High-voltage fuses in a substation are pulled out forward by hand and pushed back in. Two of these parts hold each upright fuse and carry its current.

- Fuse: end caps 45 mm in diameter and 33 mm long, on a body 56 mm in diameter and 292 mm long. It weighs 1.7 kg.
- Mounting face: a flat brass foot, 38 mm wide, with one M8 tapped hole. This is the datum.
- The fuse's axis runs parallel to the face, 40 mm in front of the hole.
- The two mounting holes of a fuse lie 325 mm apart, one above the other.
- The weight must rest on the lower holder, with no extra support.
- Current: 23 A continuous.
- The fuse must snap in, stay put in transport and come out without tools.
- Quantity: 900 a year.

A spring and a conductor in one piece calls for phosphor bronze, silver-plated for the contact. The clip is laser-cut from 1.52 mm sheet and bent; 900 a year do not need a press tool.

Each jaw is a shallow V. Round a seated cap it leans 18° both ways about the fuse's axis. It touches the round cap at two places, so four lines of contact centre the fuse 40 mm from the foot.

11 mm in front of the fuse's axis the jaws close to about 38 mm. A 45 mm cap has to spread each by 3.3 mm, which holds the fuse in. A jaw 31 mm wide and about 50 mm long then pushes back with some 80 N (3EIδ/L³) at 330 MPa, which hard bronze still bears. Beyond this throat the jaws flare to 48 mm and guide the cap in.

Jaws bent just to the size of the cap would only touch it and not press on it: the contact would heat and the fuse rattle. Each jaw is therefore bent 1 mm further in, measured at the fuse's axis. The cap springs it back, and 40 mm from the foot it presses with some 47 N.

The clip is 31 mm long, 2 mm shorter than the cap. The wider fuse body stands on the edges of the lower clip, which carry its weight. Two clips as long as the cap, 325 mm apart, would leave just 292 mm between them, and a fuse body slightly over its 292 mm would jam. These leave 294 mm, which gives 2 mm of play.

The model, in CadQuery:

```python
"""Fuse clip, drawn as it is bent, without a fuse; a 45 cap springs its two V jaws apart."""

from math import cos, radians, tan
import cadquery as cq

LIGHT = 1.52
CLEAR = {5: 5.5, 6: 6.6, 8: 9, 10: 11, 12: 13.5, 16: 17.5, 20: 21}
FUSE_CAP_D = 45
FUSE_CAP_L = 33
FUSE_OUT = 40
CLIP_LEAN = 18
CLIP_THROAT = 11
CLIP_MOUTH = 21
CLIP_SET = 1  # each jaw is bent so much further in, at the fuse's axis, than it stands round a cap
CLIP_PLAY = 2  # of a fuse body between its two clips


def beside(points, by):
    """The line that runs to the left of the one through the points."""
    ways = [(cq.Vector(*b) - cq.Vector(*a)).normalized() for a, b in zip(points, points[1:])]
    normals = [cq.Vector(-way.y, way.x) for way in ways]
    pairs = zip([normals[0], *normals], [*normals, normals[-1]])
    return [(cq.Vector(*p) + (m + n) * (by / (1 + m.dot(n)))).toTuple()[:2] for p, (m, n) in zip(points, pairs)]


def folded(points, t, width, radius=None):
    """A sheet folded at the points of the YZ plane; the metal lies to their left. The inside radius is one thickness unless given."""
    radius, left = radius or t, beside(points, t)
    sheet = cq.Workplane("YZ").polyline([*points, *left[::-1]]).close().extrude(width / 2, both=True)
    for a, b, c, twin in zip(points, points[1:], points[2:], left[1:]):
        turns_left = (cq.Vector(*b) - cq.Vector(*a)).cross(cq.Vector(*c) - cq.Vector(*b)).z > 0
        inner, outer = (twin, b) if turns_left else (b, twin)
        sheet = sheet.edges("|X").edges(cq.selectors.NearestToPointSelector((0, *inner))).fillet(radius)
        sheet = sheet.edges("|X").edges(cq.selectors.NearestToPointSelector((0, *outer))).fillet(radius + t)
    return sheet


waist, lean = FUSE_CAP_D / 2 / cos(radians(CLIP_LEAN)), tan(radians(CLIP_LEAN))
jaw = [(waist - (FUSE_OUT - LIGHT) * lean, LIGHT), (waist, FUSE_OUT), (waist - CLIP_THROAT * lean, FUSE_OUT + CLIP_THROAT), (waist + 2, FUSE_OUT + CLIP_MOUTH)]
jaw = [(y - CLIP_SET * (z - LIGHT) / (FUSE_OUT - LIGHT), z) for y, z in jaw]  # from its shape round a cap to its free one
clip = folded([*jaw[::-1], *[(-y, z) for y, z in jaw]], LIGHT, FUSE_CAP_L - CLIP_PLAY, 2 * LIGHT)
clip = (
    clip.copyWorkplane(cq.Workplane("XY", origin=(0, 0, LIGHT)))
    .pushPoints([(0, 0)])
    .hole(CLEAR[8])
)

result = clip
```
